This is the arm of a flying and diving drone, from hull to rotor. Distances run outward from the hull's axis.

- Hull socket: bore 16.1 mm, free for the tube from 64 to 92.
- Root plug: 14.8 mm spigot bonded inside, 64 to 76, with an M3 insert at 70 facing down.
- Rotor clamp: bore 16 mm, 149 to 186. Its 8 mm spigot enters from above at 156.5 and brings in the motor leads.
- Servo lead: enters from below at 140.5, in a grommet for a 4 mm hole.
- Foam and cap: the foam is 14.8 mm across and ends at 229.8, short of a cap whose 14.8 mm plug is bonded in the tip, 230 to 234.

A hard landing pushes up with 50 N at 167.5. The arm may flood, but foam of 60 kg/m³ fills it, and beyond the clamp each arm should add at least 4 g of net lift in water. The whole craft has only 20 g of lift to spare, so save weight. We can't cut carbon fibre. Four are needed this year, for pool water.

Weight decides the wall. I use 6061 tube, 16 mm outside with a 0.5 mm wall: 11 g per arm. A 1 mm wall would add 10 g to each, or 42 g to the craft, which would then sink.

The thin wall is strong enough. The landing load acts 75.5 mm outside the socket, so the stress there is 50 x 75.5 / 91.5 = 41 MPa, far below yield.

The tube runs from 64 to 234 mm. The last 48 mm, beyond the clamp, are there for lift: tube and foam displace about 8.7 g of water and weigh 3.6 g.

It is sawn to 170 mm and drilled on one side only at each place. An 8.3 mm hole on top takes the clamp's spigot, which also stops the clamp from turning or sliding. Below are 4 mm for the grommet and 3.2 mm for the root's screw. Black anodising protects it in the pool.

The part in CadQuery (millimetres):

```python
"""Arm tube. Along x, from the hull's axis."""

import cadquery as cq

ROTOR_SPAN = 335  # between opposite rotor axes
POD_R = ROTOR_SPAN / 2
ARM_SCREW_R, ARM_SCREW_CLEAR = 70, 3.2  # one screw up through the underside of the hull socket holds and clocks the arm
TUBE_D, TUBE_TIP = 16, 234
TUBE_WALL, TUBE_ROOT = 0.5, 64  # as light as a 16 x 14 carbon tube, so that the craft floats
PHASE_X, PHASE_HOLE, SERVO_LEAD_X, SERVO_LEAD_HOLE = -11, 8.3, -27, 4  # where the leads enter the tube, from the rotor axis

tube = (
    cq.Workplane("YZ")
    .workplane(offset=TUBE_ROOT)
    .circle(TUBE_D / 2)
    .circle(TUBE_D / 2 - TUBE_WALL)
    .extrude(TUBE_TIP - TUBE_ROOT)
)
phase_hole = cq.Workplane("XY").center(POD_R + PHASE_X, 0).circle(PHASE_HOLE / 2).extrude(TUBE_D)
servo_lead_hole = cq.Workplane("XY").center(POD_R + SERVO_LEAD_X, 0).circle(SERVO_LEAD_HOLE / 2).extrude(-TUBE_D)
screw_hole = cq.Workplane("XY").center(ARM_SCREW_R, 0).circle(ARM_SCREW_CLEAR / 2).extrude(-TUBE_D)

result = tube.cut(phase_hole).cut(servo_lead_hole).cut(screw_hole)
```
